This hub joins a wire saw's flywheel to its spindle, in concrete slurry, at 1,000 rpm. 120 a year.

Datum is the back face of the flywheel disc, positive toward the bearing.
- Disc: bore 64, 20 thick at the boss. Eight M12 x 35 screws enter from the front on a 106 circle, at 0, 60, 90, 120, 180, 240, 270 and 300°.
- Spindle: 48 n6, ending at -18.5. Key 14 x 9 x 50, 5.5 deep in the shaft, centred at +12, at 0°.
- Bearing inner ring at +42.
- Lip seal 65 x 85 x 10, from +27 to +37, in an 85 bore that opens at +22.
- A cap on the spindle's end presses on the hub's front.

Peak torque is 315 N m and the wire pulls with 2.2 kN. The disc must run true, and slurry must stay away from the seal.

Pilot, flange face and bore decide how true the disc runs, so I turn them in one chucking from C45 bar. The steel also lets the seal's 65 mm land be hardened and ground.

The pilot is 63.95 mm and ends at -20.5. That is 2 mm past the spindle's end, so the cap presses on the hub and not on the shaft. The flange is 130 mm across and 18 mm thick, enough for the 15 mm of each screw that pass the disc.

Behind it an 84 mm collar reaches 4 mm into the seal's 85 mm bore. The 0.5 mm gap, packed with grease, is the labyrinth, and the spinning flange throws slurry off before it gets there.

The bore is pressed on the n6 seat, and the key backs it up. At 315 N m the key carries 13.1 kN on 3.5 x 36 mm, or 104 MPa. The hub's end rests on the bearing ring.

The part in CadQuery (millimetres):

```python
"""Flywheel hub. z points toward the bearing; the datum, the disc's back face, lies at z = -13."""

import math
import cadquery as cq

SEAL = (65, 85, 10)
HEAD_Y = 23
BOSS_Y = -33
DISC_BACK = -13
HUB_PCD = 106
HUB_ANGLES = (0, 60, 90, 120, 180, 240, 270, 300)
HUB_PILOT_D = 64
HUB_FRONT = BOSS_Y - 0.5
SHAFT_D = 48
MAIN_KEY = (14, 9, 50, 5.5)
LID_T = 14
SPIGOT = 6
LABYRINTH, LABYRINTH_GAP = 5, 0.5  # the seal lies so deep in its 85 mm bore, behind the hub's collar; the gap round the collar is packed with grease
FRONT_BEARING_Y = HEAD_Y + SPIGOT


def polar(r, angle, centre=(0, 0)):
    return centre[0] + r * math.cos(math.radians(angle)), centre[1] + r * math.sin(math.radians(angle))


def keyway_top(key, bore):
    return bore / 2 + key[1] - key[3] + 0.3


def keyway(key, bore, z0, z1):
    return cq.Workplane("XY", origin=(0, 0, z0)).box(
        keyway_top(key, bore), key[0], z1 - z0, centered=(False, True, False)
    )


HUB_BOLTS = [polar(HUB_PCD / 2, a) for a in HUB_ANGLES]
HUB_FLANGE_D, HUB_FLANGE_Y, FRONT_SEAL_Y = 130, DISC_BACK + 18, HEAD_Y - LID_T + LABYRINTH
COLLAR_Y = FRONT_SEAL_Y - 2 * LABYRINTH_GAP
HUB_SPIGOT_D = HUB_PILOT_D - 0.05

hub = (
    cq.Workplane("XY", origin=(0, 0, HUB_FRONT))
    .circle(HUB_SPIGOT_D / 2)
    .extrude(DISC_BACK - HUB_FRONT)
    .faces(">Z")
    .workplane()
    .circle(HUB_FLANGE_D / 2)
    .extrude(HUB_FLANGE_Y - DISC_BACK)
    .faces(">Z")
    .workplane()
    .circle(SEAL[1] / 2 - LABYRINTH_GAP)
    .extrude(COLLAR_Y - HUB_FLANGE_Y)
    .faces(">Z")
    .workplane()
    .circle(SEAL[0] / 2)
    .extrude(FRONT_BEARING_Y - COLLAR_Y)
    .faces(">Z")
    .workplane()
    .hole(SHAFT_D)
    .faces("<Z or >Z")
    .edges()
    .chamfer(0.8)
)
hub = hub.cut(keyway(MAIN_KEY, SHAFT_D, HUB_FRONT, FRONT_BEARING_Y))

bolt_holes = (
    cq.Workplane("XY", origin=(0, 0, DISC_BACK))
    .pushPoints(HUB_BOLTS)
    .circle(12 / 2)
    .extrude(HUB_FLANGE_Y - DISC_BACK)
)

result = hub.cut(bolt_holes)
```
